Each road roller of a 2,200 kg tracked machine turns on two sealed ball bearings, 25 × 52 × 15, whose outward faces stand 58 mm either side of the roller's middle; their inner rings are 33.6 mm across and stand still. The axle that carries them sits between two frame walls, welded 144.5 mm apart, and is held by one M12 bolt that runs from wall to wall and draws them in to 144. Outside each bearing a 12 mm long ring with a 24.96 mm bore is pressed on to keep the inner ring in place. On a kerb one roller may carry half the machine, 10.8 kN. Mud and washing water reach the ends, and 360 are needed a year.

The bolt clamps the axle between the walls, so the axle is a hollow bar exactly 144 long, turned from C45 and zinc-plated. Its 12.5 mm bore leaves the M12 bolt only 0.5 of play.

Between the bearings it is 31 mm in diameter. That makes shoulders at 43 mm from the middle, which put the bearings' outer faces at 58. As 31 is less than the inner ring's 33.6, the shoulder touches only the ring that stands still. Each end is turned to 25 for bearing and pressed ring, with a 2 mm lead that starts both square.

At 10.8 kN each bearing passes 5.4 kN, 21.5 mm from the wall. That bends the 25/12.5 section with 116 N m: 116,000 / 1,438 mm³ = 81 MPa, even if the walls only support the ends.

CAD program (build123d, mm):

```python
"""Roller axle."""

from build123d import *

CLEAR = {3: 3.4, 4: 4.5, 5: 5.5, 6: 6.6, 8: 9, 10: 11, 12: 13.5, 16: 17.5, 20: 22}  # ISO 273 medium
BALL_BORE = 25
BALL_W = 15
SPACER_L = 14
AXLE_D = 31
AXLE_LEAD = 2
FRAME_GAP = 144


def outline(points, plane=Plane.XY):
    """A closed outline; a third number in a point rounds that corner."""
    with BuildSketch() as shape:
        Polygon(*[p[:2] for p in points], align=None)
        for p in points:
            if len(p) > 2 and p[2]:
                fillet(shape.vertices().sort_by_distance(p[:2])[0], p[2])
    return plane * shape.sketch


def turned(points):
    """A body of revolution about z from (diameter, z) points."""
    revolve(outline([(p[0] / 2, *p[1:]) for p in points], Plane.XZ), Axis.Z)


def both_ends(half):
    """A profile from its upper half, as (diameter, z) from the middle up."""
    return [(d, -z) for d, z in half[::-1] if z] + half


ROLLER_FACE = FRAME_GAP / 2 - SPACER_L
face = ROLLER_FACE

end, bore = face + SPACER_L, CLEAR[12] - 1
with BuildPart() as part:
    turned(both_ends([(AXLE_D, face - BALL_W), (BALL_BORE, face - BALL_W), (BALL_BORE, end - AXLE_LEAD), (BALL_BORE - AXLE_LEAD, end)]) + [(bore, end), (bore, -end)])

result = part.part
```
